A toy robot's shoulders carry the wheels that become its front wheels when it lies down as a car. This part joins them to the body. Datum: x from the centre plane, y rearward from the drive axle, z up from the floor, standing, in mm.

- Body shell: its rim, about 33 wide, supports the part on y -12.4. 2.9 screws at z 203 and, in the nose, at z 266.5. The nose, 22 wide and ending near z 276, is open in front and must be closed; its rim leans from y -12.4 at z 240 to y -22.4 at z 285. The nose screw's boss, 5.6 across, stands out of it to y -20.4. The rim and the wings are notched for ribs at z 195.5 and 211.
- Wheels: 44 across, at x ±67.5, y -27.5, z 211, on 5 mm stubs, 4.6 long from the shoulder to a 9 mm washer that keeps the wheel in. One may be pushed rearward with 25 N.
- 2.9 screws hold the head (0, 233), upper arms (±44.2, 204), wings (±55.5, 229) and (±66, 181), and chest (±27, 184.6), which seats there on y -22.4.
- A gearbox fills x ±9.4 up to z 193.
- The forearms turn about y -17, z 179.5. Their rear ends, 12.5 in radius, need x ±37 to ±60 free.
- Make 100,000 a year.

The wheel load bends the part like a wing: 25 N on 50.5 mm from the body's rim is 1,260 N mm. A flat plate of 1.6 mm, 59 mm wide there, would see 1,260 / 25 = 50 MPa, more than ABS bears. Two ribs across the back, 9 mm high at the body and falling to 4 mm near the wheels, bring it down to about 15 MPa.

It is one ABS moulding. A plate carries all the screws but the nose's and the chest's on one plane, and a notch below z 194 lets the gearbox pass. Between x ±36.4 and ±60.5 it ends at z 192, above the forearms. Upward the plate runs out into a tongue that follows the nose's rim and closes it, with two low rails along its front. The shell's boss at the nose screw enters the tongue from behind and locates it.

At each end a carrier stands forward with a 5.15 mm bearing for the wheel's stub, about 4 mm long. Walls above and below the wheel leave it 1 mm. The bearings lie across the mould's opening, so a slide on each side forms them.

The model, in build123d:

```python
"""Shoulder beam. With the front wheels' carriers, and the tongue that closes the nose."""

import math
from build123d import *

WALL = 1.6
DRAFT, FINE = 1, 0.6  # degrees on walls, and on ribs, bosses and holes
SHUT = 3  # degrees on edges where the parting steps, so that steel shuts on steel without galling
COVE, ROOT = WALL / 2, WALL / 4  # radii inside the shells: where walls meet, and at the roots of ribs
CURVE = "curve"  # in place of a corner's radius: the outline runs smoothly through this point
BIG = dict(d=2.9, head=5.5, high=2.4, pilot=2.35, clear=3.2, boss=5.6, well=6.2)


def mirrored(half):
    """An outline from its +x half."""
    return [*half, *[(-p[0], *p[1:]) for p in reversed(half) if p[0]]]


def pair(*points):
    return [(s * p[0], *p[1:]) for p in points for s in (1, -1)]


def rect(u0, u1, v0, v1, radius=0):
    return [(u0, v0, radius), (u1, v0, radius), (u1, v1, radius), (u0, v1, radius)]


HIP = (-11, 43)
FRONT_AXLE = (-27.5, 211)
STUB_D = 5
BEAM_Y = -14
RIM = [(HIP[0], 60), (HIP[0], 128), (0, 168), (0, 173.3), (BEAM_Y + WALL, 174), (BEAM_Y + WALL, 240), (-22.4, 285)]
NOSE_TIP = 276
NOSE_SCREW = (0, 266.5)
NOSE_BOSS_Y = -25
NOSE_SEAT = -22.6
SPIGOT = 2.2  # from the nose screw's seat to the end of the body shell's boss, which enters the tongue
BEAM_SCREW, HEAD_SCREW, UPPER_ARM_AT = (0, 203), (0, 233), (44.2, 204)
CHEST_SCREWS = pair((27, 184.6))
CHEST_SEAT = -24
WING_SCREWS = [(55.5, 229), (66, 181)]
CARRIER_X, WELL = 62.4, 23
BEAM_RIBS = (195.5, 211)
BEAM_RIB = [(17, 9), (60, 4)]


def PLAN(u, v, w):
    return Vector(u, v, w)


def FRONT(u, v, w):
    return Vector(u, w, v)


def SIDE(u, v, w):
    return Vector(w, u, v)


def outline(view, corners, w, inset=0):
    """A closed sketch outline through corners (u, v) or (u, v, radius), moved inward by inset."""
    given = [Vector(p[0], p[1]) for p in corners]
    kinds = [p[2] if len(p) > 2 else 0 for p in corners]
    count = len(given)
    turn = math.copysign(1, sum(given[k - 1].cross(given[k]).Z for k in range(count)))
    ways = [(given[(k + 1) % count] - given[k]).normalized() for k in range(count)]
    normals = [Vector(-d.Y, d.X) * turn for d in ways]
    at = lambda p: view(p.X, p.Y, w)
    stops = []
    for k, kind in enumerate(kinds):
        mitre = (normals[k - 1] + normals[k]) / (1 + normals[k - 1].dot(normals[k]))
        point = given[k] + mitre * inset
        if kind and kind != CURVE:
            convex = math.copysign(1, ways[k - 1].cross(ways[k]).Z * turn)
            radius = max(kind - convex * inset, 0.2)
            run = radius * math.tan(math.radians(ways[k - 1].get_angle(ways[k]) / 2))
            stops.append([at(point - ways[k - 1] * run), at(point + (mitre - mitre.normalized()) * radius * convex), at(point + ways[k] * run)])
        else:
            stops.append([at(point)])
    edges, through, lengths = [Edge.make_three_point_arc(*stops[0])] if len(stops[0]) > 1 else [], [stops[0][-1]], [0]
    for k in range(1, count + 1):
        stop = stops[k % count]
        through.append(stop[0])
        lengths.append(lengths[-1] + (given[k % count] - given[k - 1]).length)
        if kinds[k % count] != CURVE:
            edges.append(Edge.make_spline(through, parameters=lengths) if len(through) > 2 else Edge.make_line(*through))
            if len(stop) > 1 and k < count:
                edges.append(Edge.make_three_point_arc(*stop))
            through, lengths = [stop[-1]], [0]
    return Wire(edges)


def taper(a, b, draft):
    return abs(b - a) * math.tan(math.radians(draft))


def block(view, corners, a, b, draft=DRAFT, inset=0, to=None):
    """An outline drawn out from a to b. It narrows by the draft on the way, or goes over into another outline."""
    first = outline(view, corners, a, inset)
    if not draft and not to:
        return Solid.extrude(Face(first), view(0, 0, b - a))
    return Solid.make_loft([first, outline(view, to or corners, b, inset + (0 if to else taper(a, b, draft)))], ruled=True)


def rod(view, at, d, a, b, draft=FINE):
    """A round peg or hole, d across at a, that narrows by the draft toward b."""
    plane = Plane(view(*at, a), z_dir=view(0, 0, b - a))
    return Solid.make_cone(d / 2, d / 2 - taper(a, b, draft), abs(b - a), plane) if draft else Solid.make_cylinder(d / 2, abs(b - a), plane)


def boss(view, at, d, tip, root):
    return rod(view, at, d, tip, root, -FINE)


def across(corners, inset=0, reach=100):
    """A side view drawn out across the whole robot."""
    return block(SIDE, corners, -reach, reach, 0, inset)


def ahead(line, shift=0):
    """All that lies in front of a line in the side view."""
    return across([*[(p[0] + shift, *p[1:]) for p in line], (-120, line[-1][1]), (-120, line[0][1])])


def behind(line, shift=0):
    return across([*[(p[0] + shift, *p[1:]) for p in line], (120, line[-1][1]), (120, line[0][1])])


def other_side(shape):
    return shape.mirror(Plane.YZ)


def both(*shapes):
    return [*shapes, *map(other_side, shapes)]


def cut(*shapes):
    """Takes these out of the piece that is being built."""
    add([solid for shape in shapes for solid in shape.solids()], mode=Mode.SUBTRACT)


def join(*shapes):
    add([solid for shape in shapes for solid in shape.solids()])


def layer(line, front, back):
    """The sheet between two shifts of a line in the side view."""
    return ahead(line, back).cut(ahead(line, front))


def beam_ribs(grow=0):
    """Two ribs across the back of the shoulder beam; grown, the notches that clear them in the body shell and the wings."""
    back = BEAM_Y + WALL
    plan = mirrored([(BEAM_RIB[-1][0] + 2.4 + grow, back - 0.5), *[(x + grow, back + high + grow) for x, high in reversed(BEAM_RIB)]])
    tip, high = WALL / 2 - taper(0, BEAM_RIB[0][1], DRAFT) + grow, BEAM_RIB[0][1] + grow
    flank = lambda rise: (tip + taper(rise, high, SHUT if grow else DRAFT) * math.copysign(1, high - rise), back + rise)
    half = [flank(-0.5), flank(12)] if grow else [(1.6, back - 0.5), (1.6, back), (*flank(0), ROOT), flank(12)]
    return [across([(y, z + u, *rest) for u, y, *rest in mirrored(half)]) & block(PLAN, plan, z - 2, z + 2, 0) for z in BEAM_RIBS]


def carrier_hole():
    return rod(SIDE, FRONT_AXLE, STUB_D + 0.15, CARRIER_X - 5, 100, -FINE)


back, (y, z) = BEAM_Y + WALL, FRONT_AXLE
plan = [(11.7, 174.2), (36.4, 174.2), (36.4, 192, 1.5), (CARRIER_X, 192), (CARRIER_X, 233.4), (13.4, 233.4), (11, NOSE_TIP - 4, 4), (0, NOSE_TIP + 0.6, 16)]
plan = [*mirrored(plan), (-11.7, 194), (11.7, 194)]
with BuildPart() as beam:
    join(block(FRONT, plan, -12, -26, FINE) & layer(RIM[4:], -WALL, 0))
    rail = block(FRONT, [(11.9, 253), (10.7, NOSE_TIP - 5), (9.2, NOSE_TIP - 5), (10.4, 253)], -12, -26, 0.01) & layer(RIM[4:], -WALL - 1.2, -0.5)
    join(*beam_ribs(), block(FRONT, rect(-6.3, 6.3, 258.8, NOSE_SCREW[1]), -12, -26, FINE) & layer(RIM[4:], -WALL - 1, -0.5))
    join(*both(rail), rod(FRONT, NOSE_SCREW, 13, -17, NOSE_BOSS_Y, 2).cut(behind(RIM[5:])))
    well = [(CARRIER_X - 1.9, z - WELL - 1.9), (70.8, z - WELL - 1.9), (70.8, z - WELL), (CARRIER_X, z - WELL, COVE), (CARRIER_X, z + WELL, COVE), (70.8, z + WELL), (70.8, z + WELL + 1.9), (CARRIER_X - 1.9, z + WELL + 1.9)]
    hub = block(FRONT, rect(CARRIER_X - 3.8, CARRIER_X + 0.4, z - 8, z + 8), back, y - 7, FINE) & across([(back, z - 6.5), (y - 5.8, z - 5.8, 5.6), (y - 5.8, z + 5.8, 5.6), (back, z + 6.5)])
    join(*both(block(FRONT, well, back, y - 2, FINE), hub, block(FRONT, rect(WING_SCREWS[1][0] - 5, WING_SCREWS[1][0] + 4.8, WING_SCREWS[1][1] - 5, z - WELL - 1, 4), back, BEAM_Y)))
    join(*[boss(FRONT, at, BIG["boss"], CHEST_SEAT + WALL, BEAM_Y + 0.5) for at in CHEST_SCREWS])
    join(*both(rod(FRONT, WING_SCREWS[0], 8.4, BEAM_Y + 0.5, BEAM_Y - 2.2, 4).cut(rod(FRONT, WING_SCREWS[0], BIG["well"], BEAM_Y - 2.2, BEAM_Y))))
    holes = [BEAM_SCREW, HEAD_SCREW, *pair(UPPER_ARM_AT, *WING_SCREWS)]
    cut(*[rod(FRONT, at, BIG["clear"], BEAM_Y, back, 0) for at in holes], *[rod(FRONT, at, BIG["pilot"], CHEST_SEAT + WALL, BEAM_Y) for at in CHEST_SCREWS], *both(carrier_hole()))
    cut(rod(FRONT, NOSE_SCREW, BIG["well"], NOSE_BOSS_Y, NOSE_SEAT), rod(FRONT, NOSE_SCREW, BIG["boss"] + 0.3, -16, NOSE_SEAT + SPIGOT), rod(FRONT, NOSE_SCREW, BIG["clear"], NOSE_BOSS_Y, -10, 0))

result = beam.part
```
